This is the hinge pin of a humanoid's knee: the shin is fixed to it and it turns in the thigh. Positions are along the axis from the middle of the thigh's fork, plus being outboard.
- Thigh: two plain bearings, 16 mm bore, 9 mm long, from 30 to 39 on each side. Their thrust flanges face inward at -29 and +29 and locate the pin endways.
- Shin: an aluminium hub from -17 to +28.5, 48 mm round, bored to suit. The pin enters from the plus side.
- Between -17 and -28 a drive link passes, its edge 13.5 mm from the axis.
- A sensor at +41.5 reads a 6 x 2.5 mm magnet centred on the pin, with a 1 mm gap.
- Load: 14 kN on the inboard bearing, 3.5 kN on the other; 130° of swing.
- 40 pins a year.

The inboard bearing decides the diameter. Its 14 kN acts 17.5 mm from the hub's edge, a moment of 245 Nm. A 16 mm pin would see 610 MPa there; 20 mm brings it to 312 MPa and still leaves 3.5 mm to the passing link.

The pin is turned from 42CrMo4, hardened and ground, since its ends run in the bearings at up to 97 MPa. They step down to 16 mm at ±28.9, so the shoulders run against the thrust flanges with 0.1 mm of play on each side. At the inboard step the stress is about 195 MPa, and a 0.5 mm radius eases it.

The 20 mm length is pressed into the hub until a 24 mm collar, 2 mm wide, meets its seat; that sets the position without measuring. A recess 6.1 mm wide and 1 mm deep in the plus end centres the magnet, whose face then stands at 40.5.

CAD program (CadQuery, mm):

```python
"""Knee pin."""

import math
import cadquery as cq

LEAD = 0.4                        # lead-in chamfer of seats and spigots

MAGNET = 6, 2.5                   # the encoder's, magnetised across its diameter
THIGH_OUT = 39
THIGH_GAP = 30
KNEE_PIN = 20
JOURNAL = 16
KNEE_THRUST = THIGH_GAP - 1.1
COLLAR = 2
KNEE_COLLAR, MAGNET_SEAT = KNEE_THRUST - COLLAR, THIGH_OUT - 1
ROOT = 0.5                        # the radius at the shoulders of the hardened pins


def shoulders(pin, *corners):
    """Rounds the inside corners (diameter, z) of a pin."""
    return (
        pin.edges("%CIRCLE")
        .filter(lambda e: any(math.dist((2 * e.radius(), e.Center().z), c) < 0.01 for c in corners))
        .fillet(ROOT)
    )


def make_knee_pin():
    """Pressed into the shin up to its collar. Its shoulders bear on the flanges of the thigh's bushes, and its end centres the encoder's magnet."""
    collar, seat = KNEE_PIN + 4, MAGNET[0] + 0.1
    pin = (
        cq.Workplane("XZ")
        .moveTo(0, -THIGH_OUT)
        .lineTo(JOURNAL / 2 - 0.8, -THIGH_OUT)
        .lineTo(JOURNAL / 2, -THIGH_OUT + 0.8)
        .lineTo(JOURNAL / 2, -KNEE_THRUST)
        .lineTo(KNEE_PIN / 2 - LEAD, -KNEE_THRUST)
        .lineTo(KNEE_PIN / 2, -KNEE_THRUST + LEAD)
        .lineTo(KNEE_PIN / 2, KNEE_COLLAR)
        .lineTo(collar / 2, KNEE_COLLAR)
        .lineTo(collar / 2, KNEE_THRUST)
        .lineTo(JOURNAL / 2, KNEE_THRUST)
        .lineTo(JOURNAL / 2, THIGH_OUT - 0.8)
        .lineTo(JOURNAL / 2 - 0.8, THIGH_OUT)
        .lineTo(seat / 2, THIGH_OUT)
        .lineTo(seat / 2, MAGNET_SEAT)
        .lineTo(0, MAGNET_SEAT)
        .close()
        .revolve(360, (0, 0, 0), (0, 1, 0))
    )
    return shoulders(pin, (JOURNAL, -KNEE_THRUST), (KNEE_PIN, KNEE_COLLAR), (JOURNAL, KNEE_THRUST))


result = make_knee_pin()
```
